- Holds two cameras, one above the other, in a stabilised head, so that both look the same way.
- Datum: centre of the plate's front face; y across, z up.
- Day camera: 32 mm square, 110 g, centred at z = 11, two M2 threads at y = ±12.
- Thermal camera: 22 mm square, 45 g, centred at z = −17, two M2 threads at y = ±7.
- Housing behind: four bosses at (±20, ±23) for 2.9 mm screws, their faces 2 mm behind the datum.
- A motion sensor, 16 × 14 mm, is glued to the back at the centre. Its 1.4 mm lead passes the plate's edge at y = 23, z = 2.
- Hard landing: 14 g on 0.2 kg, 27 N.
- Needed: 50 a year.

Both cameras and the motion sensor must move as one, or the stabiliser corrects the wrong thing. One flat metal plate gives them a common face. I use 2 mm 6061-T6, which fills the space to the bosses exactly, and laser-cut it: eight holes and an outline, with no bending.

The plate is 48 × 56 mm, just enough to surround the housing screws. Between z = −10 and 10 it narrows to 42 mm, so its edge is at y = 21. The sensor's lead, at y = 23, then passes with over 1 mm to spare.

The housing screws go in from the front, beside the cameras. Their heads reach in to about y = 17, and the wider camera's body ends at 16. The cameras' own M2 screws come from behind through 2.4 mm holes. That small play lets the two pictures be turned level with each other before tightening.

The model, in CadQuery:

```python
"""Camera plate, drawn lying flat: x here is the brief's y, y is its z, and z runs back from the front face."""

import cadquery as cq

PLATE = 2
DAY_CAMERA, THERMAL_CAMERA = (11, 32, 26), (-17, 22, 18)  # height, body, lens
CAMERA_PLATE_SCREWS = (20, 23)
BOTH = (1, -1)
CLEAR = {2: 2.4, 2.5: 2.9, 3: 3.4, 4: 4.5, 5: 5.5, 6: 6.6}

CAMERA_HOLES = [(side * (body / 2 - 4), z) for z, body, _ in (DAY_CAMERA, THERMAL_CAMERA) for side in BOTH]

y, z = CAMERA_PLATE_SCREWS
half = [(y + 4, z + 5), (y + 4, 14), (y + 1, 10), (y + 1, -10), (y + 4, -14), (y + 4, -z - 5)]

part = (
    cq.Workplane("XY")
    .polyline(half + [(-u, -v) for u, v in half])
    .close()
    .extrude(PLATE)
)

# outer corners, then the corners of the side recesses
part = part.edges("|Z and (>Y or <Y)").fillet(4)
part = part.edges("|Z").edges(cq.selectors.BoxSelector((-y - 5, -15, -1), (y + 5, 15, PLATE + 1))).fillet(2)

part = (
    part.faces(">Z").workplane(origin=(0, 0, 0))
    .rarray(2 * y, 2 * z, 2, 2)
    .hole(3.2)
    .faces(">Z").workplane(origin=(0, 0, 0))
    .pushPoints(CAMERA_HOLES)
    .hole(CLEAR[2])
)

result = part
```
